Hand shears must open by themselves after each cut; this part pushes their two shoulders apart. Datum: the pivot, with distances in mm.

- Each shoulder has a seat whose lip lies 19.3 behind the pivot and 6.3 to its own side when shut. The seats are 2.2 below and 2.2 above the mid-plane.
- A seat is a slot 1 wide, 4 long and 3.6 deep, lying in the plane of the handles. A slanted 2.2 mm socket undercuts its lip.
- The shoulders swing 40° apart.
- Friction takes up to about 105 N mm about the pivot. Closing may take 10 N at most, 80 from the pivot.
- Behind the shoulders the space between the handles is about 22 wide at 56 from the pivot.
- It must not fall out when open, yet come out by hand.
- Sap and rain; 10,000 a year.

Friction sets the floor and the 10 N squeeze the ceiling: the torque about the pivot has to stay above 105 N mm all the way to 40° open, and below 800 − 105 = 695 N mm when shut. A coil with two legs, in 1.7 mm spring steel wire, gives about 290 N mm when shut, from 15 N at each lip. For that the coil is made wound 37° less than the program draws it, which is as fitted and shut. Fully open, about 17° of the 37° are left: 7.3 N at each lip, now 16 mm behind the pivot, or 117 N mm, just above friction.

The coil sits 56 mm behind the pivot, where there is room for its 11.3 mm outside diameter. It has about two and a half turns, and squeezing winds it tighter. Bending at its far side is about 15 × 42 = 630 N mm, or 1,300 MPa, which calls for hard spring wire.

The wire's ends are pressed to flats 0.7 mm thick, which fit the 1 mm slots and keep the coil in the plane of the handles. Each flat is trimmed to 2.3 mm wide but keeps a 0.7 mm barb at its tip. The barb lies behind the lip until the legs are pinched together.

The wire is bent and coiled on a wire former, then blackened.

CAD program (CadQuery, mm):

```python
"""Opening spring, drawn as fitted with the shears shut; free, its coil is wound 37 degrees less.

The origin is on the coil's axis at the mid-plane, 56.3 behind the pivot, and x points to the pivot.
COIL_X, BARB_X and the x in FLAT_TRIM count from the pivot.
"""

import math

import cadquery as cq

WIRE, COIL_R, COIL_X = 1.7, 4.8, -56.3
COIL_TURNS, COIL_PITCH = 2.5, 1.8
LEG_SPLAY, LEG_R, LEG_BOW, LEG_END = 6, 180, 7, 18.8
COIL_ANGLE = 360 * COIL_TURNS - 2 * LEG_SPLAY
COIL_RISE = COIL_PITCH * COIL_ANGLE / 360
FLAT_L, FLAT_INNER, FLAT_OUTER = 5.9, 4.1, 6.4  # the flats are trimmed to these y
PRESSED_W, PRESSED_T, FLAT_BLEND = 1.96 * WIRE, 0.4 * WIRE, 1.2 * WIRE  # the flats as pressed
BARB_X = -17.7  # from here to its tip, the outer edge of each flat is left as a barb
FLAT_TRIM = [(-24, 0), (-24, FLAT_INNER), (-15, FLAT_INNER), (-15, 8), (BARB_X, 8), (BARB_X, FLAT_OUTER), (-24, FLAT_OUTER), (-24, 10), (-13, 10), (-13, 0)]


def leg_line(short_by=0):
    """The centre line of the spring's +y leg, from the coil to its end."""
    bow = math.radians(LEG_BOW)
    middle = (LEG_R * math.sin(bow / 2), COIL_R - LEG_R * (1 - math.cos(bow / 2)))
    x, y = LEG_R * math.sin(bow), COIL_R - LEG_R * (1 - math.cos(bow))
    straight = LEG_END - short_by
    return (
        cq.Workplane("XY")
        .transformed(rotate=(0, 0, LEG_SPLAY))
        .moveTo(0, COIL_R)
        .threePointArc(middle, (x, y))
        .lineTo(x + straight * math.cos(bow), y - straight * math.sin(bow))
        .wire()
    )


line = leg_line().val()
end = cq.Plane(line.endPoint(), (0, 0, 1), line.tangentAt(1) * -1)

stem = (
    cq.Workplane(cq.Plane(line.startPoint(), (0, 0, 1), line.tangentAt(0)))
    .circle(WIRE / 2)
    .sweep(leg_line(FLAT_L + FLAT_BLEND))
)
wire_end = cq.Workplane(end).workplane(offset=FLAT_L + FLAT_BLEND).circle(WIRE / 2)
side, edge = PRESSED_T / 2, (PRESSED_W - PRESSED_T) / 2
flat = (
    cq.Workplane(end)
    .workplane(offset=FLAT_L)
    .moveTo(side, -edge)
    .lineTo(side, edge)
    .threePointArc((0, PRESSED_W / 2), (-side, edge))
    .lineTo(-side, -edge)
    .threePointArc((0, -PRESSED_W / 2), (side, -edge))
    .close()
)
blend = cq.Solid.makeLoft([wire_end.val(), flat.val()])
trim = (
    cq.Workplane("XY", origin=(-COIL_X, 0, 0))
    .polyline(FLAT_TRIM)
    .close()
    .extrude(WIRE, both=True)
)
leg = stem.union(cq.Workplane(obj=blend)).union(flat.extrude(-FLAT_L)).cut(trim)

coil = cq.Workplane(
    obj=cq.Wire.makeHelix(COIL_PITCH, COIL_RISE, COIL_R, center=cq.Vector(0, 0, -COIL_RISE / 2))
).rotate((0, 0, 0), (0, 0, 1), 90 + LEG_SPLAY)
spring = (
    cq.Workplane(cq.Plane(coil.val().startPoint(), (0, 0, 1), line.tangentAt(0)))
    .circle(WIRE / 2)
    .sweep(coil, isFrenet=True)
)
lower = leg.translate((0, 0, -COIL_RISE / 2))
upper = lower.rotate((0, 0, 0), (1, 0, 0), 180)

result = spring.union(lower).union(upper)
```
